- In a forklift's steering, a pair of links joins the hydraulic rod to each wheel's arm. This upright pin is the joint at either end.
- Stack, from the top link's upper face down: link 8 mm, gap 0.5, bushed eye 20, gap 0.5, link 8. In all 37.
- All bores are 20. The eye swings on the pin by up to about 80° from straight ahead.
- Load: 22 kN from the rod. At full lock the link stands 44° off the rod's line, so the pin sees 30 kN across.
- Room: 7.5 above the stack, up to the kingpin's boss. Below it, the knuckle's plate sweeps past at 5.5.
- With the wheels straight, the pin at the rod stands clear of both. At the wheel's arm the boss always hangs over the pin, its edge 3 short of the pin's axis; the plate stands beside the pin there, and 68 are free below the stack, down to the tyre.
- Must be removable with hand tools.
- Dust, splashes; 600 a year.

Both ends are tight, and the 5.5 mm below rules out a nut. The pin gets a head at one end and a circlip groove at the other. At the rod its head is on top, and it ends 4.1 mm below the stack, so 1.4 mm stays free. At the wheel's arm the same pin is fitted head down.

Its shank is 19.96 mm, a running fit in the bush. With a link on each side, 30 kN shears two sections: 30,000 / (2 x 313) = 48 MPa. Bending between the links is 15 kN x 9.5 mm = 143 N m, or about 183 MPa. I take 42CrMo4, bought quenched and tempered, which carries that with ample margin and resists wear in the bush.

The pin is turned in one piece. The head is 26 x 4 mm; at the rod it rests on the upper link and leaves 3.5 mm free above. The groove is 19 mm across and 1.3 wide for a standard 20 mm circlip. It starts 37.1 mm below the head, which leaves the stack free to turn.

With its circlip off, the pin at the rod lifts out when the wheels are straight. At the wheel's arm a pin with its head on top can't: it must rise 41 mm, and the boss stops its head after 3.5. So there I fit the pin from below, head down. It needs 45 of the 68 mm above the tyre to come out, and its circlip end keeps 3.4 mm free under the boss. Turn the circlip's lugs away from the boss, where pliers reach them; to come off, it takes up 5.3 of the 7.5 mm above the stack. Only the circlip then keeps it from dropping, so make sure that it sits fully in its groove.

The model, in build123d:

```python
"""Link pin, drawn head up as at the rod; at the wheel's arm it is fitted head down."""

from build123d import *

LINK_T = 8
EYE_T = 20
LINK_PIN_D = 20
LINK_SPAN = EYE_T + 2 * LINK_T + 1  # a link above and one below each eye


def chamfered(section):
    points, corners = [Vector(c[0] / 2, c[1]) for c in section], []
    for k, (p, c) in enumerate(zip(points, section)):
        corners += [p + (q - p).normalized() * c[2] for q in (points[k - 1], points[(k + 1) % len(points)])] if len(c) > 2 else [p]
    return [(round(2 * p.X, 4), round(p.Y, 4)) for p in corners]


class Turned(BasePartObject):
    """A section of (diameter, z) or (diameter, z, chamfer), revolved about z."""

    def __init__(self, section, mode=Mode.ADD):
        super().__init__(Solid.revolve(Face(Wire.make_polygon([(d / 2, 0, z) for d, z in chamfered(section)])), 360, Axis.Z), mode=mode)


d, groove = LINK_PIN_D - 0.04, -LINK_SPAN - 0.1
with BuildPart() as pin:
    Turned([(0, groove - 4), (d, groove - 4, 1), (d, groove - 1.3), (19, groove - 1.3), (19, groove), (d, groove), (d, 0), (26, 0), (26, 4, 1), (0, 4)])  # DIN 471 groove

result = pin.part
```
